We need the first section of a drone's right wing, the 114 mm next to the fuselage. It keeps the wing's shape; two carbon tubes running through it carry the bending.

Requirements, from the main tube's axis at the inner end:
- Main tube 25 diameter. Second tube 14 diameter, 123 aft and 7.5 down.
- Inner section: chord 326, nose 122 ahead and 12 down, camber 7.2%, set 2.4° nose up. Outer section: chord 314, nose 115 ahead and 12.4 down, camber 7.3%, set 2.5° nose up. Both are 15% thick.
- The outer end meets the next section flush. The inner end butts against the fuselage's collar, whose section is larger (chord 340, nose 124 ahead) and leaves a step, 12 long at the trailing edge.
- Lift on this length reaches 18 N in a hard pull-up.
- Motor, servo and antenna leads cross from end to end, some with spare length coiled inside.
- It is bonded in place for good. Two per year, outdoors, and every gram counts.

With 18 N spread over the panel and the tubes taking the bending, the skin only has to hold its shape. I make it 0.8 thick in sintered PA12, which gives skin, webs and sleeves in one piece without a mould.

Each tube runs in a full-length sleeve on a 0.8 web between the upper and lower skins. The webs stop the thin skin from breathing and pass lift straight to the tubes. The bores are 0.3 over the tubes for glue, with a small chamfer at the inner mouth so the tube does not scrape the glue away.

A 1 mm rib closes each end and gives the neighbour a face to meet. Each rib has two large windows, ahead of and behind the main tube. The leads pass there, the spare coils lie in the cells between, and unsintered powder comes out the same way. A 6 mm hole empties the cell behind the second tube.

The part in CadQuery (millimetres):

```python
"""Right inner panel.

x runs along the span, y aft, z up. The main tube's axis at the inner end lies at (-185, 100, 0).
The left panel is built first, at +x, and then mirrored.
"""

import math
import cadquery as cq

SKIN = 0.8
RIB = 1.0
EDGE = 1.2  # blunt trailing edges
BOND = 0.3  # glue gap round a tube, on the diameter
ROOT, KINK = 185, 705
ROOT_FOIL = (-22, -12, 326, 0.15, 0.072, 2.4)
KINK_FOIL = (8, -14, 272, 0.15, 0.076, 2.9)
BAND_IN = 299
SPAR_Y = 100
SPAR_D = 25
REAR_Y = 223
REAR_Z = -7.5
REAR_D = 14
POWDER_D = 6
FAR = 2000
SIDES = (1, -1)


def tan(a):
    return math.tan(math.radians(a))


def at_x(x, y=0, z=0):
    return cq.Workplane("YZ", origin=(x, y, z))


def foil(nose_y, nose_z, chord, thick, camber, incidence):
    """NACA four-digit thickness on a parabolic camber line."""
    def point(u):
        s = u * u
        half = 5 * thick * chord * (0.2969 * math.sqrt(s) - 0.126 * s - 0.3516 * s**2 + 0.2843 * s**3 - 0.1036 * s**4) + s * EDGE / 2
        return cq.Vector(nose_y + chord * s, nose_z + chord * s * (4 * camber * (1 - s) - tan(incidence)) + math.copysign(half, u))
    return point


def blend(a, b, share):
    return lambda u: a(u) * (1 - share) + b(u) * share


def inset(profile, u, wall):
    along = (profile(u + 1e-4) - profile(u - 1e-4)).normalized()
    return profile(u) + cq.Vector(along.y, -along.x) * wall


def skin_at(profile, y, side, wall=0):
    """The point at y on the upper (1) or lower (-1) side."""
    return inset(profile, side * math.sqrt((y - profile(0).x) / (profile(1).x - profile(0).x)), wall)


def wing(x):
    return blend(foil(*ROOT_FOIL), foil(*KINK_FOIL), (x - ROOT) / (KINK - ROOT))


def section(x, wall=0, steps=14):
    end = 0.98 if wall else 1
    points = [inset(wing(x), end * k / steps, wall) for k in range(steps, -steps - 1, -1)]
    return at_x(x).spline(points, parameters=list(range(len(points)))).close().val()


def wing_body(x0, x1, wall=0):
    return cq.Workplane(obj=cq.Solid.makeLoft([section(x0, wall), section(x1, wall)], True))


def web(y, sleeve, z=0):
    """A shear web to leave standing in a panel's room, with a sleeve for a spar."""
    return (
        cq.Workplane(origin=(0, y, 0))
        .box(2 * FAR, SKIN, 160)
        .union(at_x(0, y, z).circle((sleeve + BOND) / 2 + SKIN).extrude(FAR, both=True))
    )


def spar_bore(y, d, x0, x1, z=0):
    """A bore with a 45 degree chamfer at its mouth."""
    r, size = (d + BOND) / 2, 0.4
    mouth = cq.Solid.makeCone(r + size, r - 0.1, size + 0.1, cq.Vector(x0, y, z), cq.Vector(1, 0, 0))
    return at_x(x0 - 1, y, z).circle(r).extrude(x1 - x0 + 2).union(cq.Workplane(obj=mouth))


def rib_window(x, a, b, margin=4, depth=RIB + 0.5):
    """A way for cables and powder through the rib at x."""
    points = [skin_at(wing(x), y, side, margin) for side, ys in ((1, (a, (a + b) / 2, b)), (-1, (b, a))) for y in ys]
    window = cq.Sketch().polygon([*points, points[0]]).vertices().fillet(2.5)
    return at_x(x).placeSketch(window).extrude(depth, both=True)


def powder_hole(x, y, depth=RIB + 0.5):
    z = sum(skin_at(wing(x), y, side).y for side in SIDES) / 2
    return at_x(x, y, z).circle(POWDER_D / 2).extrude(depth, both=True)


def make_left_inner_panel():
    room = (
        wing_body(ROOT + RIB, BAND_IN - RIB, SKIN)
        .cut(web(SPAR_Y, SPAR_D))
        .cut(web(REAR_Y, REAR_D, REAR_Z))
    )
    panel = (
        wing_body(ROOT, BAND_IN)
        .cut(room)
        .cut(spar_bore(SPAR_Y, SPAR_D, ROOT, BAND_IN))
        .cut(spar_bore(REAR_Y, REAR_D, ROOT, BAND_IN, REAR_Z))
    )
    # A way into each cell of the wing
    for x in (ROOT, BAND_IN):
        nose = wing(x)(0).x
        panel = (
            panel.cut(rib_window(x, nose + 18, SPAR_Y - 18))
            .cut(rib_window(x, SPAR_Y + 18, REAR_Y - 14))
            .cut(powder_hole(x, REAR_Y + 15))
        )
    return panel


result = make_left_inner_panel().mirror("YZ")
```
